In a small drain pump motor this ring holds the front bearing and shaft seal in the mouth of a closed rotor tube, and must stay put and watertight at 0.2 bar. From the motor's joint face, rearwards positive, the tube's bore is 23.4 mm across, narrowing by 0.6° a side, from −5 to 2.4 mm, then 22.2 mm to a step at 8.5 mm, with a groove 0.24 mm deep from 5.2 to 6.2 mm. The ring carries a 4 mm shaft's lip seal, 10 mm across and 4 mm long, from −4.4 mm, and a flanged bush (9.2 mm flange at the rear, 7.1 mm stem, 7 × 1.5 mm O-ring) from 0.5 to 6.5 mm under 5 N of side load; 500,000 a year are needed.

The part must press in, snap once and hold a bearing true, which suits injection-moulded acetal: it is springy and keeps its size in water.

The outside is 0.045 mm a side larger than the bore, so it sits without play, and its end rests on the tube's step. Pressure pushes it that way with 0.02 × π × 11.7² = 9 N. A 0.24 mm bead springs into the groove and stops it from creeping out.

A 21 × 1.5 mm O-ring lies in a 2 mm wide groove. The gap of 1.2 mm squeezes it by 20%.

An outer skirt and an inner sleeve hang from one 1.8 mm front web, with an open ring between them. That keeps the walls even, and the press fit outside does not pinch the bearing seat. A small lip at the front traps the shaft seal.

The model, in CadQuery:

```python
"""Bearing carrier."""

import math

import cadquery as cq

DRAFT = 0.6
SLOPE = math.tan(math.radians(DRAFT))
TIGHT = 0.045  # interference a side
FACE_Z = -5
SOCKET_R = 11.7
SOCKET_END = 8.5
LOCK_R, LOCK_Z, LOCK = 11.1, 5.4, 0.24
CARRIER_RING, LIP_SEAL, LIP_Z = (21, 1.5), (10, 4), FACE_Z + 0.6
SHAFT_D = 4
BEARING_L = 6
BEARING_Z = (0.5, 41.5)
BEARING_RING = (7, 1.5)
BEARING_FLANGE = 1.5
BEARING_STEM = 7.1
GLAND = 2
BEARING_SEAT = BEARING_RING[0] / 2 + 0.8 * BEARING_RING[1]


def socket(z, more=0):
    """A point on the slowly tapering mouth of the rotor tube."""
    return SOCKET_R - z * SLOPE + more, z


def bearing_seat(mouth, way):
    """The stepped seat of a bush and its O-ring, from its mouth to its floor."""
    step, stem = BEARING_FLANGE + GLAND, BEARING_STEM / 2 + 0.15
    points = (BEARING_SEAT + 0.4, 0), (BEARING_SEAT + 0.02, 0.8), (BEARING_SEAT - 0.02, step), (stem + 0.02, step), (stem, BEARING_L)
    return [(r, mouth + way * depth) for r, depth in points]


# A bead on its skirt locks it in the tube, and a lip traps the shaft seal; the room behind the seal is greased
groove, seat, mouth, skirt = CARRIER_RING[0] / 2, BEARING_SEAT, LIP_SEAL[0] / 2, LOCK_R + TIGHT
web, back = LIP_Z + LIP_SEAL[1], BEARING_Z[0] + BEARING_L
carrier = (
    cq.Workplane("XZ")
    .polyline([
        (mouth, FACE_Z), socket(FACE_Z, TIGHT), socket(-1.1, TIGHT), (groove, -1), (groove, 1), socket(1.1, TIGHT), socket(2, TIGHT), (skirt, 3.2), (skirt, LOCK_Z - LOCK),
        (skirt + LOCK, LOCK_Z), (skirt + LOCK, LOCK_Z + 0.6), (skirt, LOCK_Z + 2), (skirt - 0.1, SOCKET_END), (groove - 0.8, SOCKET_END), (groove - 0.9, 3),
        (groove - 1.2, 2), (groove - 1.3, FACE_Z + 1.8), (mouth + 1.7, FACE_Z + 1.8), (mouth + 1.6, BEARING_Z[0]), (seat + 1.7, BEARING_Z[0] + 1), (seat + 1.6, back),
        *bearing_seat(back, -1), (SHAFT_D / 2 + 0.5, BEARING_Z[0]), (SHAFT_D / 2 + 0.5, web),
        (mouth, web), (mouth, LIP_Z), (mouth - 0.2, LIP_Z - 0.2),
    ])
    .close()
    .revolve(360, (0, 0, 0), (0, 1, 0))
)

result = carrier
```
